Between the upright slide of a bench screwdriving machine and its tool unit goes one plate, 300 a year. The slide offers two upright faces, from 37.5 to 52 mm either side of the middle and from 14 below to 44 above a datum through its lower M5 threads; these are 46 out, with a second pair 33 higher. The tool unit has M4 screws 33 out, at 17 and 36 above the datum, which enter 7 mm; users must be able to set it lower in steps of 10 mm or less over at least 60 mm, and to raise the whole assembly by about 30 mm. The bit's axis runs 47 mm before the slide's faces, and a crash can push it up with 300 N.

The adjustment shapes this plate more than the load does. Two columns of ten M4 threads at 9.5 mm pitch let the tool unit go down 66.5 mm in steps. A third pair of M5 holes, again 33 mm apart, lets the plate itself sit 33 mm higher on the slide. That makes it 102 mm high, and it is 104 wide to cover both faces.

It is milled from 6061-T6 plate, 8 mm thick, so the 7 mm of screw stays inside its thread. The M5 heads sink 4.5 mm and stand only 0.5 mm proud, beside the tool unit.

In a crash, 300 N acts 43 mm before the plate's middle, which gives 12,900 N mm. With counterbores and threads taken out, about 77 mm of width remains: 12,900 / (77 × 8² / 6) = 16 MPa.

The part in build123d (millimetres):

```python
"""Head plate. x = 0 is its middle; y = 0 is the bit's axis, and the slide's faces lie at y = 47; the brief's datum, the slide's lower M5 threads, is at z = 42."""

from collections import namedtuple
from build123d import *

Z_HALF = 52
PLATE_Y, PLATE_T, PLATE_Z0, PLATE_Z1 = 39, 8, -16, 86
PLATE_SCREW_X, PLATE_SCREWS_Z, PLATE_SPARE_Z = 46, (75, 42), 9
PLATE_ROW_X, PLATE_ROW_TOP, PLATE_ROW_PITCH, PLATE_ROW = 33, 78, 9.5, 10
RIGHT = (1, 0, 0)
FRONT = (0, -1, 0)
BACK = (0, 1, 0)
PITCH = {3: 0.5, 4: 0.7, 5: 0.8, 6: 1}
CLEARANCE = {3: 3.4, 4: 4.5, 5: 5.5, 6: 6.6}
COUNTERBORE = {3: 6, 4: 8, 5: 9.5}
COUNTERSINK = {3: 6.72, 4: 8.96}  # ISO 10642
DRILL_POINT = 0.3  # a 118 degree drill's tip, in diameters
Holes = namedtuple("Holes", "kind way points d depth through head sink short", defaults=(True, None, 0, False))  # way: out of the face they start in


def tapped(m, way, points, depth, through=False, short=False):
    return Holes("tap", way, points, m, depth, through, short=short)


def clear(m, way, points, depth, head=0, sunk=False):
    return Holes("drill", way, points, CLEARANCE[m], depth, True, (COUNTERBORE[m], head) if head else None, COUNTERSINK[m] if sunk else 0)


def core_depth(holes):
    """A blind thread's core hole runs on under the tap; a short one, close under a face, only as far as the tap needs."""
    return holes.depth + (1.5 if holes.short else 2) * PITCH[holes.d]


def facing(point, way, along=None):
    """A place whose z points along way."""
    return Plane(point, x_dir=along or (BACK if abs(way[0]) > 0.9 else RIGHT), z_dir=way).location


def grid(xs, ys, zs):
    return [(x, y, z) for x in xs for y in ys for z in zs]


def pair(size, about=0):
    return (about - size, about + size)


def shape(corners):
    """A sketch through corners (a, b) or (a, b, radius)."""
    with BuildSketch() as flat:
        with BuildLine():
            Polyline(*[c[:2] for c in corners], close=True)
        make_face()
        for radius in {c[2] for c in corners if len(c) > 2 and c[2]}:
            spots = [Vector(c[:2]) for c in corners if c[2:] == (radius,)]
            fillet([v for v in flat.vertices() if any((Vector(v) - s).length < 1e-6 for s in spots)], radius)
    return flat.sketch


def frame(a0, a1, b0, b1, r=0):
    return [(a0, b0, r), (a1, b0, r), (a1, b1, r), (a0, b1, r)]


def prism(sketch, plane, length, mode=Mode.ADD):
    extrude(plane * sketch, amount=length, dir=plane.z_dir, mode=mode)


def turned(corners):
    """A solid of revolution about z from corners (r, z)."""
    with BuildPart() as body:
        revolve(Plane.XZ * shape(corners), Axis.Z)
    return body.part


def drill(*patterns, pointed=False):
    for h in patterns:
        r = h.d / 2
        if h.head:
            mouth = [(h.head[0] / 2, 0), (h.head[0] / 2, -h.head[1]), (r, -h.head[1])]
        else:
            mouth = [(h.sink / 2, 0), (r, r - h.sink / 2)] if h.sink else [(r, 0)]
        end = [(r, -h.depth)]
        if h.kind == "tap" and not h.through:
            end += [((h.d - PITCH[h.d]) / 2, -h.depth), ((h.d - PITCH[h.d]) / 2, -core_depth(h))]
        if h.kind == "ream" and not h.through:
            end += [(r - 0.1, -h.depth)]
        tip = DRILL_POINT * 2 * end[-1][0] * (pointed or h.kind == "ream" and not h.through)
        cutter = turned([(0, 0), *mouth, *end, (0, end[-1][1] - tip)])
        with Locations(*[facing(p, h.way) for p in h.points]):
            add(cutter, mode=Mode.SUBTRACT)


def upright(y):
    """The plane of a head plate's back; it is extruded toward the front."""
    return Plane.XZ.offset(-y)


HEAD_PLATE_OUTLINE = frame(*pair(Z_HALF), PLATE_Z0, PLATE_Z1, 5)
HEAD_PLATE_HOLES = {
    "carriage": clear(5, FRONT, grid(pair(PLATE_SCREW_X), [PLATE_Y], PLATE_SCREWS_Z), PLATE_T, 4.5),
    "spare": clear(5, FRONT, grid(pair(PLATE_SCREW_X), [PLATE_Y], [PLATE_SPARE_Z]), PLATE_T, 4.5),
    "row": tapped(4, FRONT, grid(pair(PLATE_ROW_X), [PLATE_Y], [PLATE_ROW_TOP - k * PLATE_ROW_PITCH for k in range(PLATE_ROW)]), PLATE_T, True),
}

with BuildPart() as plate:
    prism(shape(HEAD_PLATE_OUTLINE), upright(PLATE_Y + PLATE_T), PLATE_T)
    drill(*HEAD_PLATE_HOLES.values())

result = plate.part
```
